- A plate evaporator in a laboratory chiller runs at down to -5 °C in a room at 25 °C. Insulate the band round its edge, so that it does not frost over.
- The evaporator is a block 76 mm deep and 206 mm high, with corners of 16 mm radius in that outline; these rounded edges run from left to right. It is 55 mm thick from left to right.
- All pipes and studs are on the left and right faces, which are insulated separately.
- A flat steel bracket lies on the left face and runs on past the rear edge. Nothing may stand out beyond that face.
- The rear panel is 23 mm behind the block, and the compressor 24 mm in front.
- Some sweating in damp air is accepted; drips leave through the cabinet's base.
- It goes on last, when the pipes are already brazed. We build 2,000 chillers a year, with one each.

Pipes block both end faces by the time this goes on, so a closed sleeve could not be slipped over. I use a flat strip of closed-cell foam, cut with a steel-rule die, wrapped round the block and glued.

The foam is 6 mm thick. With 0.036 W/m K it resists 0.167 m² K/W, and the air film adds about 0.125. Its face is then at -5 + 30 x 0.167 / 0.292 = 12 °C. That prevents frost, but it sweats above roughly 45 % humidity, which the brief accepts.

Round the corners the inside radius is 16 mm and the outside 22 mm. The outer skin stretches by about 16 % there, which soft foam allows.

The strip is exactly 55 mm wide. Its edges end flush with the block's faces, so it passes beside the bracket. It needs no holes. Wrapped, it measures 88 x 218 mm and leaves 17 mm to the rear panel.

The part in CadQuery (millimetres):

```python
"""Evaporator jacket."""

import cadquery as cq

EVAPORATOR_SIZE = (55, 76, 206)
EVAPORATOR_R = 16
FOAM = 6


def evaporator_band(gap):
    return (
        cq.Workplane("YZ")
        .rect(EVAPORATOR_SIZE[1] + 2 * gap, EVAPORATOR_SIZE[2] + 2 * gap)
        .extrude(EVAPORATOR_SIZE[0])
        .edges("|X")
        .fillet(EVAPORATOR_R + gap)
    )


jacket = evaporator_band(FOAM).cut(evaporator_band(0))

result = jacket
```
